Where a harness runs along the inside of a robot's upper arm, it has to be gripped at two places so that the joints' winding does not drag it along. Each place is a flat cast rib, 9 mm wide, that crosses under the leads and has two M4 threads 64 mm apart. At the first, three 7 mm leads and a 4 mm air hose lie side by side over 28 mm, under a 6 mm foam pad; at the second, eight 4 mm lines and a lamp's two 1.6 mm wires spread over 36 mm, under a 10 mm pad. One design should serve both, clamp without crushing and come off with a hand tool; the arm is closed and dry, and builds run to 1,200 robots a year.

A bridge-shaped strap over the leads, screwed down at both ends, meets this with one piece, once the pads under it are built up over the thinnest lines. It is laser cut from 1.5 mm DC01 steel, bent four times and zinc plated.

The inside is 44 mm wide, which takes the 36 mm spread with 4 mm to spare at each side. Its height of 11 mm suits the thicker lines at both places: 7 mm leads squeeze the 6 mm pad to 4 mm, and 4 mm leads squeeze the 10 mm pad to 7 mm. About a third of the foam's thickness is taken up each time, so the foam does the gripping and the steel never touches the leads.

The thin lines need more foam than that. A plain 6 mm pad ends 5 mm above the rib, 1 mm clear of the 4 mm hose, and the lamp's wires press only 0.6 mm into a plain 10 mm pad. The pads' designer is therefore asked for a strip of the same foam, glued under each pad and flush with its end: 3 mm thick and 10 mm wide over the hose, 2 mm thick and 6 mm wide over the wires. The foam is then squeezed from 9 mm to 7 mm and from 12 mm to 9.4 mm there, and the strips stay off the thicker lines beside them.

The feet lie flat on the rib, so tightening the screws cannot crush the harness further. With 75 mm overall, each 4.5 mm hole has 3.25 mm of metal beyond it, and the screw heads clear the bends. The strap is 12 mm wide and covers the rib.

The model, in OpenSCAD, is of the strap without its pads:

```openscad
// Saddle.

$fn = 96;
eps = 0.01;

gap = 44;
height = 11;
span = 64;
length = 75;
width = 12;
t = 1.5;
screw_clear = 4.5;  // M4
saddle_bend = 1.5;

side = gap / 2 + t / 2;
top = height + t / 2;
bend = saddle_bend * t;  // radius at the middle of the sheet

function reversed(points) = [for (i = [len(points) - 1 : -1 : 0]) points[i]];

// The points and their mirror images across the y axis.
function both(points) =
    concat(points, [for (p = reversed(points)) [-p[0], p[1]]]);

function arc(centre, r, from, to, steps = $fn / 4) =
    [for (i = [0 : steps])
        let (a = from + (to - from) * i / steps)
        centre + r * [cos(a), sin(a)]];

// One face of the sheet, at distance o above its middle.
function skin(o) = both(concat(
    [[length / 2, t / 2 + o]],
    arc([side + bend, t / 2 + bend], bend - o, 270, 180),
    arc([side - bend, top - bend], bend + o, 0, 90)
));

module strap() {
    rotate([90, 0, 90])
        linear_extrude(width, center = true)
            polygon(concat(skin(t / 2), reversed(skin(-t / 2))));
}

// Plain holes, through the feet.
module drilled() {
    for (y = [-span / 2, span / 2])
        translate([0, y, -eps])
            cylinder(d = screw_clear, h = t + 2 * eps);
}

difference() {
    strap();
    drilled();
}
```
